Inside the elbow of a welding robot is a junction block where the cables of four motors plug in. Fitters reach it through an opening in the side of the cast housing, and this part closes that opening.

- The housing's face is a rounded rectangle of 117 x 135 mm with 40.5 mm corners. Its rim is 7 mm wide along the straight sides and wider in the corners.
- M4 threads, 10 mm deep, lie in the corners at (±41.5, ±50.5) from the centre.
- The housing's walls lean inward by 1.5° toward the face, and the cover should carry on their line.
- Nothing inside comes nearer than 12 mm behind the face.
- Spatter, dust and splashes must stay out. The joint will be bedded in sealant, yet the cover must come off on site without damage.
- Yearly need: 400.

Continuing the housing's drafted walls calls for a shaped piece, so I sand-cast the cover in A356, the same way as its housing. It carries no load and needs no heat treatment.

It is a shallow pan, 11 mm high with a 4 mm top. The rim is 7 mm wide on the straight sides, to match the housing. Inside, the corners have a larger radius than outside, which thickens the rim to about 13 mm where the screws pass. That saves separate bosses and keeps the core simple.

The screw heads sink into 8 mm counterbores, 5 deep, with 6 mm of metal beneath them.

Sealant will hold the cover fast after the screws are out. For a screwdriver there is a slot milled into the rim's face from one edge, 12 mm long, 2.5 mm deep and 2 mm high, and kept free of sealant. That lets the blade in under the cover, and leaves 4.5 mm of rim behind it to seal. A notch straight through from the top to the rim would be simpler, as it could be cast, but in it a blade can only push the cover sideways and finds nothing to lift.

The pan is cast face down. Only the rim and its slot are milled, then the holes are drilled from outside.

The part in CadQuery (millimetres):

```python
"""Side cover, in the elbow housing's own coordinates: the centre of the housing's face is at (-170, -200, 200), and the cover's outside looks to -x.

The brief's first measure runs along y, its second along z; the front is -y.
"""

import math
import cadquery as cq

DRAFT = 1.5
STOCK = 3  # on the machined faces of castings
CLEARANCE = {3: 3.4, 4: 4.5, 5: 5.5, 6: 6.6, 8: 9, 10: 11, 16: 18}
SIDE_BOX, SIDE_BOX_X, SIDE_BOX_WALL, SIDE_ROOM_R = (-263, -137, 128, 272, 45), -170, 7, 60
COVER_WALL = 4
SIDE_COVER_H, PRY_SLOT = 11, (12, 2.5, 2)  # the slot in its rim's face, open at the front edge, to prise it off: long, deep, high

WIDTH, HEIGHT = SIDE_BOX[1] - SIDE_BOX[0], SIDE_BOX[3] - SIDE_BOX[2]
SIDE_BOX_MID = (SIDE_BOX[0] + SIDE_BOX[1]) / 2, (SIDE_BOX[2] + SIDE_BOX[3]) / 2


def outside_plane(x):
    """A workplane that looks to -x, its own x along z and its own y along y."""
    return cq.Workplane("ZY", origin=(x, *SIDE_BOX_MID))


def tapered(r, height, inset, edge):
    """A rounded block that narrows as it rises from the rim's face, its top edge rounded."""
    outline = cq.Sketch().rect(HEIGHT - 2 * inset, WIDTH - 2 * inset).vertices().fillet(r - inset)
    return (
        outside_plane(SIDE_BOX_X)
        .placeSketch(outline)
        .extrude(height, taper=DRAFT)
        .faces("<X")
        .edges()
        .fillet(edge)
    )


# A shallow pan
inset = -SIDE_BOX_X * math.tan(math.radians(DRAFT))
room_inset = inset + SIDE_BOX_WALL + STOCK * math.tan(math.radians(DRAFT))  # the room's draft starts at the unmachined rim
cover = tapered(SIDE_BOX[4], SIDE_COVER_H, inset, 6)
room = tapered(SIDE_ROOM_R, SIDE_COVER_H - COVER_WALL, room_inset, 2)

# Pry slot
SIDE_COVER_FRONT = SIDE_BOX[0] + inset  # the rim's front edge, which draft has brought in
pry_slot = (
    outside_plane(SIDE_BOX_X)
    .center(0, SIDE_COVER_FRONT + (PRY_SLOT[1] - 5) / 2 - SIDE_BOX_MID[0])
    .rect(PRY_SLOT[0], PRY_SLOT[1] + 5)
    .extrude(PRY_SLOT[2])
    .edges("|X")
    .fillet(2)  # for a 4 mm cutter
)

# Screws
result = (
    cover.cut(room)
    .cut(pry_slot)
    .copyWorkplane(outside_plane(SIDE_BOX_X - SIDE_COVER_H))
    .rarray(HEIGHT - 43, WIDTH - 43, 2, 2)
    .cboreHole(CLEARANCE[4], 8, 5)
)
```
